- Closes the joint between a robot vacuum's suction mouth and the lift-out dust bin above it, so that the blower draws from the floor only.
- Below: the mouth's flat flange, moulded in TPE. Its bore is 70 wide and 16.5 long at the middle, with bowed long sides and straight ends of 7.5. Its outside follows the same shape, 4.7 further out, but along the rear it runs on as a tab for three screws. Their heads stand 1.8 high and start 2.9 beyond that outline.
- Above: the bin's flat underside, 2.7 mm over the flange, with an opening of 69.6 × 16.1 on the same centre.
- The bin comes out every few days; the seal stays on the flange.
- It may push the bin up with 3 N at most, or the bin's catches lift.
- Dry dust and hair, 10 to 35 °C.
- 50,000 a year.

The bin drops straight down onto a flat face, so a flat ring that squeezes is enough, and nothing has to slide. I cut it from soft self-adhesive polyurethane foam; a die costs little and needs no mould. Common adhesives hold poorly on the flange's TPE, so the foam's backing must be one made for low-energy plastics.

The sheet is 4 mm thick and is pressed to 2.7. That 1.3 mm of squeeze takes up the tolerances of bin and flange.

The ring is 4 mm wide, which fits the 4.7 mm land and leaves a margin at its outer edge for placing it by hand. Its hole, 69.8 × 16.3 mm, lies between the sizes of the two openings, so there is hardly a ledge to catch hair.

The ring covers about 710 mm². Foam that pushes back with 3.5 kPa gives 2.5 N, within the 3 N allowed.

The part in OpenSCAD (millimetres):

```openscad
// Mouth seal. z = 0 is the top of the mouth's flange; the middle of both openings lies at x = 0, y = -6.

$fn = 96;

THIN = 1.6;  // the mouth's wall: the ring's hole lies this far inside the mouth's outline
SEAL_T = 4;
SEAL_W = 4;
MOUTH_W = 73;
MOUTH_L = 19.5;
MOUTH_END = 10.5;
MOUTH_Y = -6;
eps = 0.01;

// A barrel shape about the mouth's middle.
module barrel_plan(width, length, ends, corner, grow) {
    x = width / 2 + grow;
    end = ends / 2 + grow;
    bulge = length / 2 + grow;
    rise = bulge - end;
    r = (x * x + rise * rise) / (2 * rise);  // the long sides' arcs

    translate([0, MOUTH_Y])
        offset(r = corner + grow)
            offset(delta = -(corner + grow))
                intersection() {
                    square([2 * x, 2 * bulge + 1], center = true);
                    translate([0, bulge - r]) circle(r, $fn = 720);
                    translate([0, r - bulge]) circle(r, $fn = 720);
                }
}

module mouth_plan(grow = 0) {
    barrel_plan(MOUTH_W, MOUTH_L, MOUTH_END, 4, grow);
}

module mouth_seal() {
    difference() {
        linear_extrude(SEAL_T)
            mouth_plan(SEAL_W - THIN);
        translate([0, 0, -eps])
            linear_extrude(SEAL_T + 2 * eps)
                mouth_plan(-THIN);
    }
}

mouth_seal();
```
